- Closes the left or right side of a tabletop steriliser's cabinet. It comes off whenever a validation probe is fitted.
- Datum, mm: y back from the cabinet's front face, z up from the bench.
- Edges to meet: front face y = 0, back face y = 605, base underside z = 20. The top cover's skirt lies flush with the panel and starts at z = 355.
- Fixing points on both sides, for 4.2 mm tapping screws: y = 25 and 580 at z = 82 and 292; y = 302.5 at z = 30.
- Front and back panels have flanges 40 mm deep that lie against its inner face and run up past its top edge.
- Behind the right side, a power supply (y 240 to 370, z 166 to 264) and relays (y 435 to 495, z 172 to 271) need cooling air. Fingers must not reach them.
- Wiped with ethanol.
- Two per machine, 4,000 a year.

The five fixing points are symmetrical about y = 302.5, so one panel can serve both sides if it is turned half round. That leaves one part to make and stock.

It is 1 mm DC01 steel, punched on a turret, bent once and powder-coated. Punching suits the vents: 72 equal slots, each one hit of the same tool. They cover y 185 to 505 and z 92 to 272 on the right, which takes in both supply and relays. Each slot is 40 × 4 mm, too narrow for a finger.

The top edge has no screws between the front and back panels, so I turn it inward by 13 mm to stiffen it. This flange runs from y = 45 to 560, 5 mm clear of the neighbours' flanges, with a 1.5 mm relief at each end so that the bend doesn't tear the sheet. The top edge stops 0.5 mm below the cover's skirt. Cut edges are brushed, because hands hold them when the panel is off.

The part in CadQuery (millimetres):

```python
"""Side panel. The right one; turned round, it is the left one."""

import cadquery as cq

DEPTH = 605
FLOOR = 20
SKIN = 1
SEAM = 355
RETURN = 40
SIDE_TOP = SEAM - 0.5
SIDE_FLANGE = RETURN + 5
SIDE_SCREWS = [(y, z) for y in (25, DEPTH - 25) for z in (82, 292)] + [(DEPTH / 2, 30)]
VENT_L, VENT_W, VENT_PITCH = 40, 4, (56, 16)
SIDE_VENTS, SIDE_VENTS_AT = (6, 12), (345, 182)


high, ends = SIDE_TOP, (SIDE_FLANGE, DEPTH - SIDE_FLANGE)

panel = cq.Workplane("XY", origin=(0, 0, FLOOR)).box(SKIN, DEPTH, high - FLOOR, centered=False)

relief = cq.Workplane("XY", origin=(0, ends[0] - 1.5, high - 3)).box(
    SKIN, ends[1] - ends[0] + 3, 3, centered=False
)

# bent sheet: inner radius SKIN, outer radius 2 * SKIN
flange = (
    cq.Workplane("XZ", origin=(0, ends[0], 0))
    .moveTo(SKIN, high - 3)
    .lineTo(SKIN, high - 2 * SKIN)
    .tangentArcPoint((-SKIN, high), relative=False)
    .lineTo(-12, high)
    .lineTo(-12, high - SKIN)
    .lineTo(-SKIN, high - SKIN)
    .tangentArcPoint((0, high - 2 * SKIN), relative=False)
    .lineTo(0, high - 3)
    .close()
    .extrude(ends[0] - ends[1])
)

screws = cq.Workplane("YZ").pushPoints(SIDE_SCREWS).circle(4.5 / 2).extrude(SKIN)

vents = (
    cq.Workplane("YZ")
    .center(*SIDE_VENTS_AT)
    .rarray(*VENT_PITCH, *SIDE_VENTS)
    .slot2D(VENT_L, VENT_W)
    .extrude(SKIN)
)

result = panel.cut(relief).union(flange).cut(screws).cut(vents)
```
